- Nineteen keys for visitors, some of whom cannot see them. 50 a year, indoors, wiped daily.
- Datum: middle of the keypad on the back of a 3 mm front wall; right and up.
- Openings: twelve of 14 × 14, three across and four up, about (-34.5, -3); five round ones of 14, one at (30, 7) and four round it; all at 17.5 pitch. Two of 22 × 14 at (17.5, -29) and (42.5, -29).
- Behind: a frame with a 124.5 × 78.5 recess, 1.5 deep, clamps the edge.
- Each key works a switch on its axis, from 3.5 behind the wall.
- Keys must stand out of the wall, spring back, and be told apart by touch.

One piece of silicone gives all nineteen keys, their springs and a closed surface under the openings. Everything on it points forwards or backwards, so a two-plate mould that parts at the front of the mat is enough.

The mat is 124 × 78 and 1.5 thick, to fill the recess. Keys stand 5 mm above it, so about 2 mm show in front of the wall. They are 0.8 smaller than their openings, 0.4 a side, so they do not rub, and their top edges are rounded. Behind each key a 5 mm plunger reaches 2 mm back to the switch.

Ridges 0.6 high tell the keys apart: a pip on the middle number key and the middle arrow key, a wedge on each arrow, a cross and a triangle on the wide keys.

CAD program (build123d, mm):

```python
"""Keymat. x and y count from the middle of the screen above the keys, so the brief's datum lies at KEYPAD_AT; z = 0 is the back of the wall, and z points out to the visitor."""

import math
from build123d import *

WALL = 3  # thermoformed covers
KEY, KEY_PITCH, NUMBERS_AT, ARROWS_AT, WIDE_KEY, WIDE_KEY_AT = 14, 17.5, (49.5, -338), (114, -328), 22, (12.5, -364)
KEYPAD_AT = (84, -335)
KEYMAT, KEY_RIDGE = (124, 78, 1.5), (7, 1, 0.6)  # ridges for the finger: across, wide, high
SIDES = (1, -1)


def sin(angle):
    return math.sin(math.radians(angle))


def cos(angle):
    return math.cos(math.radians(angle))


def ring(radius, count, start=0):
    return [(radius * cos(start + k * 360 / count), radius * sin(start + k * 360 / count)) for k in range(count)]


def rounded(wide, high, radius, at=(0, 0), plane=Plane.XY):
    with BuildSketch(plane) as sketch:
        with Locations(at):
            RectangleRounded(wide, high, radius)
    return sketch.sketch


def discs(points, d, plane=Plane.XY):
    with BuildSketch(plane) as sketch:
        with Locations(*points):
            Circle(d / 2)
    return sketch.sketch


def key_places():
    """The number keys, the five arrow keys and the two wide keys."""
    numbers = [(NUMBERS_AT[0] + i * KEY_PITCH, NUMBERS_AT[1] + j * KEY_PITCH) for j in (1.5, 0.5, -0.5, -1.5) for i in (-1, 0, 1)]
    arrows = [(ARROWS_AT[0] + x, ARROWS_AT[1] + y) for x, y in [(0, 0), *ring(KEY_PITCH, 4)]]
    return numbers, arrows, [(ARROWS_AT[0] + side * WIDE_KEY_AT[0], WIDE_KEY_AT[1]) for side in SIDES]


def keys(play, plane=Plane.XY):
    numbers, arrows, wide = key_places()
    with BuildSketch(plane) as sketch:
        with Locations(*numbers):
            RectangleRounded(KEY - play, KEY - play, 2.5)
        with Locations(*arrows):
            Circle((KEY - play) / 2)
        with Locations(*wide):
            RectangleRounded(WIDE_KEY - play, KEY - play, 2.5)
    return sketch.sketch


def key_ridges(plane):
    """What a finger tells the keys by: a pip on each middle key, a wedge on each arrow key, a triangle and a cross on the wide keys."""
    (numbers, arrows, wide), (across, ridge, _) = key_places(), KEY_RIDGE
    with BuildSketch(plane) as ridges:
        with Locations(numbers[4], arrows[0]):
            Circle(ridge)
        with Locations(arrows[0]), PolarLocations(KEY_PITCH, 4):
            RegularPolygon(across / 2, 3)
        with Locations(wide[0]):
            for turn in (45, -45):
                Rectangle(across + ridge, ridge, rotation=turn)
        with Locations(wide[1]):
            RegularPolygon(across / 2 + ridge, 3, rotation=90)
            RegularPolygon(across / 2 - ridge, 3, rotation=90, mode=Mode.SUBTRACT)
    return ridges.sketch


with BuildPart() as mat:
    extrude(rounded(*KEYMAT[:2], 2, KEYPAD_AT), -KEYMAT[2])
    extrude(keys(0.8), WALL + 2)
    fillet(mat.edges().group_by(Axis.Z)[-1], 0.8)
    extrude(key_ridges(Plane.XY.offset(WALL + 2)), KEY_RIDGE[2])
    extrude(discs(sum(key_places(), []), 5, Plane.XY.offset(-KEYMAT[2])), -2)  # plungers

result = mat.part
```
